Background: the upper cover of a spraying drone's nose keeps rain and spray off the electronics and carries the forward sensors. Coordinates: x from the middle, y forward, z up from the ground.
Requirements:
- Meets the lower pan at z = 430, which rises to z = 458 over the camera, 48 mm wide at its foot and 42 mm at its top.
- Screws down onto the side rails' tops with M3 at x = ±179: (y, z) = (325, 531) and (402, 516). The rails slope 11° down forward.
- Radar, 76 mm across and 420 g, upright on (0, 460, 556): three M3 at 26 mm radius, cable in the middle.
- Stereo unit: two 12 mm lenses at x = ±47, z = 474, looking forward.
- Lamps at x = ±154, z = 467, facing forward: M3 at 22 mm above and below the cable.
- Clears a load-cell stand 56 mm wide, whose top lies at y = 290 to 321.
- Clears the spray tank, whose shoulder reaches forward over the cover to y = 338, with its underside at z = 594.
- Sun, chemicals, hosing. 30,000 a year.

The cover lives in sun and spray and carries little, the radar being the heaviest thing at 420 g. ASA keeps its strength and colour outdoors, and one moulding with a 2.2 mm wall replaces a cover with separate brackets.

The shape is made of flat facets with rounded edges. Steep faces at the front give the lamps and lenses flat seats that look ahead, and a hump in the middle brings the lenses forward of the lamps. The radar stands in a round seat on a plinth, 78 mm across, with a 4 mm rim in front; behind, the seat cuts up to 20 mm deep into the hump. Rain off the hump runs into this seat, and a closed rim would hold it there 4 mm deep, over the cable and screw holes in the floor. So a drain slot 8 mm wide cuts the rim at the front. It lies 0.3 mm below the seat's floor, which leaves 1.9 mm of wall under it. A wet floor would still leak at the holes, so the radar is bedded on a thin ring of butyl sealant at 32 mm radius, outside its screws and clear of the slot. Butyl doesn't set, so the radar can be taken off again; it then needs a fresh ring.

The rails slope, so each of the four screws gets a conical well that ends square to the rail. Notches at the sides fit over the rails, with edges leaning 3.5° so that the mould can shut on itself. Behind, an opening clears the load-cell stand. The grilles on top are grooves only 0.9 mm deep: the cover sheds water there and stays closed. Holes for lamps and lenses are drilled square to their facets.

CAD program (FreeCAD, mm):

```python
"""Nose cover."""

import math
import FreeCAD as App
import Part
from FreeCAD import Vector

X, Y, Z = Vector(1, 0, 0), Vector(0, 1, 0), Vector(0, 0, 1)
SIDES = (1, -1)
DRAFT = 1
CORNER_R, SHUT_OFF = 1.2, 3.5  # in a moulding's inside corners, and the lean of edges where its mould shuts on itself
RAIL_X = 195
RAIL_W = 24
RAIL_H = 60
RAIL_Z, RAIL_FALL, RAIL_ENDS = 564, 11, (-296, 430)
RAIL_MID = RAIL_X - RAIL_W / 2
WALL = 2.2
NOSE_SEAM = 430
NOSE = [((180, 304, 570), (1, 6, 20)), ((0, 478, 505), (0, 7, 10)), ((193, 304, 556), (10, 3, 10)), ((195, 0, 430), (40, 0, 1)), ((195, 438, 430), (20, 9, 1)), ((0, 480, 430), (0, 30, 1)),
        ((0, 0, 400), (0, 0, -1)), ((0, 270, 0), (0, -1, 0))]
HUMP = [((0, 350, 609), (0, 9, 19)), ((50, 522, 527), (20, 4, 6)), ((0, 526, 430), (0, 30, 1)), ((0, 0, 395), (0, 0, -1)), ((0, 341, 570), (0, -30, 1))]
RADAR_AT = (0, 460, 556)
RADAR_D = 76
LAMP_AT = (154, 467)
STEREO_AT = (47, 474)
NOSE_SCREW_S = (325, 404)
GRILLE_X, GRILLE_Y, BROW, LENS_D = (70, 86), range(382, 450, 8), (22, 458), 12


def polar(r, angle, z=0):
    return Vector(r * math.cos(math.radians(angle)), r * math.sin(math.radians(angle)), z)


def spot(place, x, y, z):
    """A point of a place, in the frame that the place stands in."""
    return place.multVec(Vector(x, y, z))


def heading(place, way):
    return place.Rotation.multVec(way)


def frame_at(origin, z, x):
    return App.Placement(Vector(*origin), App.Rotation(x, z.cross(x), z, "ZXY"))


def sided(v, side):
    return Vector(side * v[0], v[1], v[2])


HERE = App.Placement()
ALONG_X = frame_at((0, 0, 0), X, Y)
UPRIGHT = App.Placement(Vector(0, 0, 0), App.Rotation(X, 90))  # sketches in (x, z)
RAIL = App.Placement(Vector(0, 0, RAIL_Z), App.Rotation(X, -RAIL_FALL))


def on_facet(facet, x, z):
    """A place on a facet that looks forward: z out of it, y downward."""
    (_, y0, z0), (_, ny, nz) = facet
    return frame_at((x, y0 - (z - z0) * nz / ny, z), Vector(0, ny, nz).normalize(), X)


def outline(points, z=0, inset=0):
    """A wire through corners (x, y) or (x, y, radius) at height z, smaller all round by the inset."""
    if sum(a[0] * b[1] - b[0] * a[1] for a, b in zip(points, [*points[1:], points[0]])) < 0:
        points = points[::-1]
    corners, marks, edges = [Vector(c[0], c[1], z) for c in points], [], []
    for k, c in enumerate(corners):
        a = (c - corners[k - 1]).normalize()
        b = (corners[(k + 1) % len(corners)] - c).normalize()
        c = c + Z.cross(a + b) * (inset / (1 + a.dot(b)))
        radius = points[k][2] if len(points[k]) > 2 else 0
        if radius:
            half = a.getAngle(b) / 2
            reach = radius * math.tan(half)
            marks.append([c - a * reach, c + (b - a).normalize() * (radius * (1 / math.cos(half) - 1)), c + b * reach])
        else:
            marks.append([c])
    for mark, following in zip(marks, [*marks[1:], marks[0]]):
        if len(mark) > 1:
            edges.append(Part.Arc(*mark).toShape())
        edges.append(Part.LineSegment(mark[-1], following[0]).toShape())
    return Part.Wire(edges)


def rect(x0, x1, y0, y1, r=0):
    return [(x0, y0, r), (x1, y0, r), (x1, y1, r), (x0, y1, r)]


def mirrored(points):
    """The corners of an outline from its right half."""
    return [*points, *[(-p[0], *p[1:]) for p in points[::-1]]]


def prism(points, z0, z1, draft=DRAFT, at=HERE):
    """The outline extruded from z0 to z1, narrowing by the draft."""
    foot = outline(points, z0)
    if draft:
        top = outline(points, z1, abs(z1 - z0) * math.tan(math.radians(draft)))
        solid = Part.makeLoft([foot, top], True, True)
    else:
        solid = Part.Face(foot).extrude(Z * (z1 - z0))
    return solid.transformed(at.toMatrix())


def peg(start, way, d, length, draft=0):
    if draft:
        return Part.makeCone(d / 2, d / 2 - length * math.tan(math.radians(draft)), length, start, way)
    return Part.makeCylinder(d / 2, length, start, way)


def turned(points, at=HERE):
    """An outline (r, z) revolved about z."""
    profile = Part.Face(outline(points).transformed(UPRIGHT.toMatrix()))
    return profile.revolve(Vector(0, 0, 0), Z, 360).transformed(at.toMatrix())


def behind(solid, point, way):
    """What lies behind a plane that looks in the given way."""
    size, centre = solid.BoundBox.DiagonalLength, solid.BoundBox.Center
    foot = centre + way * (point - centre).dot(way)
    beyond = Part.makeBox(2 * size, 2 * size, size, Vector(-size, -size, 0))
    return solid.cut(beyond.transformed(App.Placement(foot, App.Rotation(Z, way)).toMatrix())).Solids[0]


def faceted(facets, r, inset=0):
    """The body within all facets and their mirror images, its edges rounded to r; with inset, the room inside a wall."""
    heart = Part.makeBox(800, 1300, 800, Vector(-400, -600, 100))
    for point, normal in facets:
        for side in SIDES if normal[0] else (1,):
            way = sided(normal, side).normalize()
            heart = behind(heart, sided(point, side) - way * r, way)
    return heart.makeOffsetShape(r - inset, 0.0001, True).Solids[0]


def dished(core, r=CORNER_R):
    """A core with the edges of its floor rounded."""
    floor = min(core.Faces, key=lambda f: f.CenterOfMass.z)
    return core.makeFillet(r, floor.Edges)


def seams_rounded(whole, *parts, r=CORNER_R):
    """What was joined or cut from the parts, rounded where they meet."""
    whole = whole.Solids[0]
    old = Part.Compound([e for part in parts for e in part.Edges if not e.Degenerated])
    seams = []
    for e in whole.Edges:
        if not e.Degenerated:
            middle = e.valueAt((e.FirstParameter + e.LastParameter) / 2)
            if Part.Vertex(middle).distToShape(old)[0] > 1e-4:
                seams.append(e)
    return whole.makeFillet(r, seams)


def drill(at, along, d, depth):
    """A drilled hole with the drill's point."""
    r = d / 2
    return turned([(0, 0), (r, 0), (r, depth), (0, depth + 0.6 * r)], App.Placement(at, App.Rotation(Z, along)))


def cover_wells(places, way, inset, depth=70):
    """Cones along z that end under the heads of screws; they open toward way."""
    grow = inset / math.cos(math.radians(14))
    return [behind(peg(at.Base - way * 6, way, 9 + 2 * grow, depth, -14), spot(at, 0, 0, WALL - inset), heading(at, -Z)) for at in places]


def nose_screws():
    return [RAIL * App.Placement(Vector(side * (RAIL_MID - 4), s, RAIL_H / 2), App.Rotation()) for side in SIDES for s in NOSE_SCREW_S]


def screw_ways(places, d):
    return [peg(spot(at, 0, 0, WALL / 2) - Z * 2.4, Z, d, 4.8) for at in places]


def nose_body(inset=0):
    x, y, z = RADAR_AT
    nose, hump = faceted(NOSE, 9, inset), faceted(HUMP, 7, inset)
    top = [(43.5 - inset, z - inset, CORNER_R), (0, z - inset)] if inset else [(43, z + 4), (0, z + 4)]
    plinth = turned([(0, z - 40), (47 - inset, z - 40), *top], App.Placement(Vector(x, y, 0), App.Rotation(Z, -90)))
    seat = peg(Vector(x, y, z - inset), Z, RADAR_D + 2 + 2 * inset, 60, -4)
    seat = seat.rotated(Vector(x, y, 0), Z, 90)  # its seam line to the front, where the drain is
    wells = cover_wells(nose_screws(), Z, inset, 60)
    if inset:
        nose = seams_rounded(nose.cut(wells), nose, *wells, r=0.8)
        hump = seams_rounded(hump.cut(seat), hump, seat)
        return nose.fuse(hump).fuse(plinth).removeSplitter()
    nose = seams_rounded(nose.fuse(hump), nose, hump)
    nose = seams_rounded(nose.fuse(plinth), nose, plinth)
    return nose.cut([dished(seat, r=1), *[dished(well) for well in wells]])


def radar_screws():
    return [App.Placement(Vector(*RADAR_AT) + polar(26, a, -WALL), App.Rotation()) for a in (90, 210, 330)]


def lamp_place(side):
    return on_facet(NOSE[5], side * LAMP_AT[0], LAMP_AT[1])


STEREO_PLACE = on_facet(HUMP[2], 0, STEREO_AT[1])


def nose_holes():
    spots = [(lamp_place(side), 0, y, d) for side in SIDES for y, d in ((0, 8), (22, 3.4), (-22, 3.4))]
    spots += [(STEREO_PLACE, side * STEREO_AT[0], 0, LENS_D + 0.2) for side in SIDES]
    return [drill(spot(at, x, y, 0), heading(at, -Z), d, 4) for at, x, y, d in spots]


def nose_trim():
    return prism(rect(-250, 250, 293.5, 560), NOSE_SEAM, 640, SHUT_OFF)


def brow(more=0):
    """The pan rises into a notch of the cover, over the camera."""
    half, top = BROW[0] + more, BROW[1] + more
    return prism(mirrored([(half + 2, NOSE_SEAM - 1), (half - 1, top, 3)]), -540, -515, 0, UPRIGHT)


def nose_notch(side):
    top = [spot(RAIL, 0, s, RAIL_H / 2) for s in (250, RAIL_ENDS[1] + 8)]
    foot = top[1].y + (top[1].z - 420) * math.tan(math.radians(SHUT_OFF))
    rail = prism([*[(q.y, q.z) for q in top], (foot, 420), (top[0].y, 420)], side * 150, side * 240, 0, ALONG_X)
    return rail.common(prism(rect(side * 155, side * 235, 200, 500), 420, 600, SHUT_OFF))


cover = nose_body().cut(nose_body(WALL))
cover = cover.common(nose_trim())
for side in SIDES:
    cover = cover.cut(nose_notch(side))
grille = [prism(rect(side * GRILLE_X[0], side * GRILLE_X[1], y, y + 5, 2), 500, 590, 0) for side in SIDES for y in GRILLE_Y]
cover = cover.cut(Part.Compound(grille).cut(faceted(NOSE, 9, 0.9)))  # blind, so that the cover sheds water
cover = cover.cut(prism(rect(-44, 44, 280, 327, 6), 560, 590, 0))  # round the load cell's tower, under the tank's shoulder
cover = cover.cut(prism(rect(-4, 4, RADAR_AT[1] + 36, RADAR_AT[1] + 48), RADAR_AT[2] - 0.3, RADAR_AT[2] + 6, -DRAFT))  # drains the radar's seat; the sealant under the radar stays behind it
cover = cover.cut(brow(0.3))
cover = cover.cut([*screw_ways(radar_screws(), 3.4), *screw_ways(nose_screws(), 3.8), peg(Vector(*RADAR_AT) + Z, -Z, 16, 5)])
cover = cover.cut(nose_holes())

result = cover.removeSplitter()
Part.show(result)
```
